Above each battery door of a driverless tractor, something must tie two 6 mm bulkheads that stand 380 mm apart and give the plastic hood a firm edge to be screwed to. Taking the hood's inner face as datum and the middle of the doorway as zero, the hood's M6 screws arrive at 158 mm to either side, and the door's loose tongue, 2 mm thick and 278.4 mm wide, must slide up between hood and lintel without being clamped. The bulkheads can be notched to any height up to 30 mm and any depth up to 35 mm, a person leaning on the hood may press inward with 300 N, and 300 pieces are needed a year.

The hood's screws need depth of thread, and the door needs a gap that those screws can't close. One bar does both. It is cut by laser from 20 mm S235 plate, 392 mm long and 25 mm deep, so its ends fill the notches in both 6 mm bulkheads and are welded there.

The middle 280 mm of its face stands back 4 mm. The 2 mm tongue lies loose in that slot, while the hood bears on the solid ends, where the M6 holes are tapped 17 mm deep. The 25 mm depth holds the thread and the drill's run-out. At the slot 21 mm of depth remain: 300 N at mid-span gives 28.5 Nm, or about 19 MPa. The slot comes free with the laser's outline, which leaves drilling and tapping as the only other machining.

The part in CadQuery (millimetres):

```python
"""Lintel. Over a door, let into the bulkheads. The hood is screwed to its ends, at z = 0; its middle stands back for the door's tongue."""

import math
import cadquery as cq

DOOR_X = (520, 900)
BAY_X, BAY_L = sum(DOOR_X) / 2, DOOR_X[1] - DOOR_X[0]
DOOR_SLOT = (280, 4)
HOOD_SCREW_X = (BAY_X - 158, BAY_X + 158)
BULKHEAD_T = 6
LINTEL = (20, 25)  # height, depth
PITCH = {3: 0.5, 4: 0.7, 5: 0.8, 6: 1, 8: 1.25, 10: 1.5, 12: 1.75}
CORE = {3: 2.5, 4: 3.3, 5: 4.2, 6: 5, 8: 6.8, 10: 8.5, 12: 10.2}
TAP_DEPTH = {3: 7, 4: 12, 5: 12, 6: 17, 8: 17}  # blind threads


def blind_hole(d, depth):
    """A drilled hole that runs down from z = 0 and ends in the drill's point."""
    point = d / 2 * math.tan(math.radians(20))
    return (
        cq.Workplane("XZ")
        .polyline([(0, -depth - point), (d / 2, -depth), (d / 2, 0), (0, 0)])
        .close()
        .revolve(360, (0, 0, 0), (0, 1, 0))
    )


def tapped_hole(d, depth=None):
    depth = depth or TAP_DEPTH[d]
    thread = cq.Workplane("XY").circle(d / 2).extrude(-depth)
    return blind_hole(CORE[d], depth + 3 * PITCH[d]).union(thread)


lintel = (
    cq.Workplane("XY")
    .rect(BAY_L + 2 * BULKHEAD_T, LINTEL[0])
    .extrude(-LINTEL[1])
    .faces(">Z")
    .workplane()
    .rect(DOOR_SLOT[0], LINTEL[0])
    .cutBlind(-DOOR_SLOT[1])
)
for x in HOOD_SCREW_X:
    lintel = lintel.cut(tapped_hole(6).translate((x - BAY_X, 0, 0)))

result = lintel
```
